- One per helicopter, 60 a year.
- It holds a level outrigger tube on a landing leg; an antenna mast stands at the outrigger's far end.
- Datum: a point on the leg's axis. The leg is a 22 mm tube that leans 17° from vertical, its foot outboard.
- The outrigger is a 20 × 1 mm tube that points straight outboard from the datum, its inner end 16 mm out.
- The mast's own fitting begins 52.5 mm out. Up the leg, the next fitting ends 16 mm from the datum.
- The antenna's lead leaves the mast at its foot, is held on the leg below the clamp by two straps, and screws onto a jack on the payload pod.
- Load: 0.15 kg at 111 mm out, at 3 g, with rotor and engine vibration.
- The height and direction of the mast are set at assembly, and the mast comes off for transport. The clamp can slide on before the leg is closed at its top.

The static load is small: 0.15 × 3 × 9.81 × 0.111 = 0.5 N m. What matters is that nothing turns on a round leg under vibration, and that the mast can be set and taken off.

So both tubes are held by friction. The collar round the leg is 28 mm long with 3.4 mm of wall. It is slit over its full length and closed by two M3 screws 13 mm apart. It slides on from the leg's end, so it needs no second half.

The neck leaves the collar at the leg's 17° lean, which brings the outrigger level. It reaches 52 mm out, just short of the mast's fitting, and takes 36 mm of tube. One M3 screw closes its slit, and a cross cut at the slit's end frees the cheeks. Once the antenna's lead is unscrewed from the pod and freed from its two straps, loosening that one screw releases the mast.

Two bores at a skew angle would take several set-ups to mill. In PA12 powder it is one print.

The model, in CadQuery:

```python
"""Mast clamp."""

import math
import cadquery as cq

CLEAR = {2: 2.2, 2.5: 2.7, 3: 3.2, 4: 4.3, 5: 5.3, 6: 6.4}
LEAD_IN = 0.3
SIDES = (1, -1)  # the two faces of the ears
TUBE_D = 22
FITTING_D = 28
SOCKET = TUBE_D + 0.2
ELBOW_Y = 145
SPLAY = 17
TEE_STOP = 13
PINCH_OUT, PINCH_W, SLIT = 5, 11, 1.2  # pinch bolts: from the tube's skin, across the ears
MAST_D = 20
MAST_Y = -273
OUTRIGGER_AT, OUTRIGGER_JOINT = 58, 52  # down the leg; from the leg to where the two fittings meet
OUTRIGGER_SPAN = -MAST_Y - ELBOW_Y - OUTRIGGER_AT * math.sin(math.radians(SPLAY))
OUTRIGGER_L = 82
COLLAR_PINCHES = (-4, 9)
OUTRIGGER_PINCH = OUTRIGGER_JOINT - 16


def lengthwise(axis):
    """A workplane through the axis: x as the plane's x, y along its normal."""
    return cq.Workplane(cq.Plane(axis.origin, axis.xDir, axis.yDir * -1))


def seat(axis, top, d, depth):
    """A bearing seat or bore with its lead-in."""
    return (
        lengthwise(axis)
        .polyline([
            (0, top),
            (d / 2 + LEAD_IN, top),
            (d / 2, top - LEAD_IN),
            (d / 2, top - depth),
            (0, top - depth),
        ])
        .close()
        .revolve(360, (0, 0), (0, 1))
    )


def pinch(body, axis, d, start, end, places, cross=True):
    """Ears on the x side of a socket for tube d along the plane's z, slit from start to end."""
    out = d / 2 + PINCH_OUT
    side = lengthwise(axis)
    for z in places:
        ear = (
            side.moveTo(d / 2 + 1, z - 4.5)
            .lineTo(out + 0.1, z - 4.5)
            .tangentArcPoint((out + 4.5, z - 0.1), relative=False)
            .lineTo(out + 4.5, z + 0.1)
            .tangentArcPoint((out + 0.1, z + 4.5), relative=False)
            .lineTo(d / 2 + 1, z + 4.5)
            .close()
            .extrude(PINCH_W / 2, both=True)
        )
        bolt = side.moveTo(out, z).circle(CLEAR[3] / 2 + 0.1).extrude(PINCH_W, both=True)
        body = body.union(ear).cut(bolt)
        for way in SIDES:
            body = body.cut(
                side.workplane(offset=way * PINCH_W / 2)
                .moveTo(out, z)
                .circle(3.4)
                .extrude(way * 1.5 * PINCH_W)
            )
    body = body.cut(
        side.moveTo(d / 2, (start + end) / 2).rect(d, end - start).extrude(SLIT / 2, both=True)
    )
    if cross:
        body = body.cut(
            cq.Workplane(axis)
            .workplane(offset=start)
            .moveTo(d / 2 + 1, 0)
            .rect(d - 2, 2 * d)
            .extrude(SLIT)
        )
    return body


OUTBOARD = cq.Plane((0, 0, 0), (0, 0, 1), (-1, 0, 0))
COLLAR = cq.Plane(
    (0, 0, 0), (0, -1, 0), (-math.sin(math.radians(SPLAY)), 0, -math.cos(math.radians(SPLAY)))
)

clamp = cq.Workplane(COLLAR).workplane(offset=-13).circle(FITTING_D / 2 + 0.5).extrude(28)
clamp = clamp.union(cq.Workplane(OUTBOARD).circle(MAST_D / 2 + 2.4).extrude(OUTRIGGER_JOINT))
clamp = pinch(clamp, COLLAR, TUBE_D, -13, 15, COLLAR_PINCHES, False)
clamp = pinch(clamp, OUTBOARD, MAST_D, OUTRIGGER_JOINT - 26, OUTRIGGER_JOINT, [OUTRIGGER_PINCH])
clamp = clamp.cut(seat(COLLAR, 15, SOCKET, 40))
clamp = clamp.cut(cq.Workplane(COLLAR).circle(SOCKET / 2).extrude(50, both=True))
clamp = clamp.cut(
    seat(
        OUTBOARD,
        OUTRIGGER_JOINT,
        MAST_D + 0.2,
        OUTRIGGER_JOINT - (OUTRIGGER_SPAN - TEE_STOP - OUTRIGGER_L),
    )
)

result = clamp
```
